- Protects fine wires where they leave a duct in a camera gimbal and enter a hollow-shaft motor.
- Fits a drilled 9 mm hole in a 1.5 mm aluminium wall; it may not stand out on the motor's side.
- The hole's centre lies 2 mm off the motor's axis, toward the motor's wire terminals, which sit 4.7 mm from that axis. The shaft's bore is 7 mm.
- Ten thin insulated wires pass through. Some twist with the joint, by as much as 47° one way and 92° the other.
- No load but the wires' rubbing, over thousands of small movements.
- Two per gimbal, so 600 a year.

Anodised aluminium edges would cut thin insulation as the wires twist, so the hole gets a smooth plastic lining. PA6 slides well against wire. A plain ring is quickest turned from rod, drilled and parted off.

It measures 8.9 mm outside, for a bonded fit in the 9 mm hole, and 1.5 mm long, flush with both sides of the wall. The wall of the ring is only 0.7 mm, because bore matters more than strength here. The 7.5 mm opening reaches 2 + 3.75 = 5.75 mm from the motor's axis, so it uncovers the terminals at 4.7 mm as well as most of the shaft's bore. There is no flange: adhesive holds it, and nothing pulls on it.

Both edges of the bore are rounded to 0.3 mm and freed of burrs. A ring that is only drilled and parted off has square edges and a burr there, just where the wires bend and rub. One edge is rounded before parting off, the other afterwards with the ring turned round. That leaves 0.4 mm of the 0.7 mm wall flat at each end.

CAD program (CadQuery, mm):

```python
"""Port bush."""

import cadquery as cq

LINK_WALL = 1.5
WIRE_PORT = 9
BUSH = 0.75
BORE_ROUND = 0.3  # where the wires bend and rub

hole_d = WIRE_PORT
length = LINK_WALL

bush = (
    cq.Workplane("XY")
    .circle((hole_d - 0.1) / 2)
    .circle((hole_d - 2 * BUSH) / 2)
    .extrude(length)
    .edges("%CIRCLE")
    .edges(cq.selectors.RadiusNthSelector(0))
    .fillet(BORE_ROUND)  # both ends of the bore
)

result = bush
```
